A racing quadcopter carries its battery strapped under a flat base plate. Design what lies between the two: it must grip the pack and keep it off the screw heads.

Centre of the base is the datum, x fore and aft. The base is an X of arms, 16 mm wide, at 45 degrees, and the corners between them are rounded to 18 mm. Button heads, 5.7 mm across and 1.65 mm high, stand down from it at (±15.25, ±15.25) and (±21, ±17). The strap is 15 mm wide and comes down through slots at y = ±10. The pack is 72 mm long in x, 35 mm wide and weighs 155 g.

The craft lands on the pack. At 50 g its other 335 g press down with 164 N. Expect sun, dust and dry grass. We need 2,000 a year.

The pad has to be soft, grippy and thicker than the screw heads. EPDM sheet stands sun and weather, and at 3 mm it leaves 1.35 mm between heads and pack. About 1,000 mm² lies under the pack, so the landing presses it with 0.16 MPa, too little to bring the heads through.

It is die cut, so every feature goes straight through. The outline follows the base's arms out to 36 mm from the centre. That is 6 mm past the head openings, so a rocking pack still meets rubber first. Each opening is one 6 mm wide slot that takes a pair of heads. On both sides a notch 17 mm wide lets the strap down with 1 mm to spare at each edge. The pad is glued to the base, and its outer corners are rounded to 2 mm so that they don't lift.

CAD program (build123d, mm):

```python
"""Battery pad."""

from math import cos, radians, sin
from build123d import *

ARM_W, WAIST_R = 16, 18
CUSHION_T, CUSHION_REACH, CUSHION_WAIST, PAD_CORNER = 3, 36, 17, 2  # the battery pad reaches past the screw heads, so that a rocking pack can't meet them
HEAD_ROOM_D = 6
POST_X = 21
POST_Y = 17
STACK = 30.5


def turned(x, y, angle):
    a = radians(angle)
    return x * cos(a) - y * sin(a), x * sin(a) + y * cos(a)


def four(x, y):
    return [(x, y), (-x, y), (-x, -y), (x, -y)]


def outline(corners):
    """A face through corners (x, y) or (x, y, radius)."""
    with BuildSketch(mode=Mode.PRIVATE) as sketch:
        with BuildLine():
            FilletPolyline([c[:2] for c in corners], radius=[c[2] if len(c) > 2 else 0 for c in corners], close=True)
        make_face()
    face = sketch.sketch.face()
    return face if face.normal_at().Z > 0 else -face


def both_ways(quarter):
    """The corners of a whole outline from those of its first quadrant."""
    half = quarter + [(-x, y, r) for x, y, r in quarter[::-1] if x]
    return half + [(x, -y, r) for x, y, r in half[::-1] if y]


POSTS = four(POST_X, POST_Y)
STACK_HOLES = four(STACK / 2, STACK / 2)
CUSHION = both_ways([(ARM_W / 2 / sin(radians(45)), 0, WAIST_R), *[(*turned(CUSHION_REACH, side * ARM_W / 2, 45), PAD_CORNER) for side in (-1, 1)],
                     (CUSHION_WAIST / 2, CUSHION_WAIST / 2 + ARM_W / 2 / sin(radians(45)), PAD_CORNER), (CUSHION_WAIST / 2, CUSHION_WAIST / 2, 1)])

with BuildPart() as pad:
    with BuildSketch():
        add(outline(CUSHION))
        for stack_hole, post_hole in zip(STACK_HOLES, POSTS):
            with BuildLine(mode=Mode.PRIVATE):
                heads = Line(stack_hole, post_hole)
            SlotArc(heads, HEAD_ROOM_D, mode=Mode.SUBTRACT)
    extrude(amount=CUSHION_T)

result = pad.part
```
